Inside a drone motor two ball bearings, 8 x 16 x 5 mm, sit 10 mm apart in one bore of 16.02 mm, and their outer rings must be pushed apart so that the rotor never runs loose. Two bought wave washers do the pushing, one against each outer ring; they measure 15.8 by 12.5 mm, are 1.3 mm high when free and 1 mm as fitted, and together then give about 65 N, against a rotor thrust of 44 N. This part passes the force from one washer to the other, around a 10.4 mm spacer that spins on the shaft; 120 motors are built a year.

Length is the dimension that matters. The gap of 10 less two washers at 1 mm leaves 8 mm. The washers give 65 N over 0.6 mm of joint travel, or 108 N per millimetre, so the whole stack may be 0.19 mm short before the preload drops to the thrust. The usual general tolerance of ±0.2 mm could use up all of that on this part alone, so the length is 8 ±0.05 mm. That costs 5.4 N at most, leaves 0.14 mm for the rest of the stack, and is still plain turning.

The faces must be parallel, or the washers press on one side. I turn the part from 6061 tube and part it off in the same chucking.

Outside it is 15.9 mm, so it slides freely in the bore and can't tilt far. The bore of 14 leaves 1.8 mm round the spinning spacer and still gives the washers a land 0.9 mm wide. Stress is no issue: 65 N on 45 mm² is 1.5 MPa. It stays bare, since nothing wears on it.

The part in CadQuery (millimetres):

```python
"""Bearing sleeve. Lies between the two wave washers, which bear on the outer rings."""

import cadquery as cq

TUBE_H = 24.5
TUBE_BORE = 14
TUBE_LIP = 1.5
BEARING_W = 5
BEARING_Z = 3
LIP_Z = TUBE_H - TUBE_LIP
WAVE_FITTED = 1
SLEEVE_D = 15.9
BEARING_SPACER_L = LIP_Z - BEARING_Z - 2 * BEARING_W
SLEEVE_L = BEARING_SPACER_L - 2 * WAVE_FITTED
d = SLEEVE_D
wall = (SLEEVE_D - TUBE_BORE) / 2
length = SLEEVE_L

pipe = cq.Workplane("XY").circle(d / 2).circle(d / 2 - wall).extrude(length)

result = pipe
```
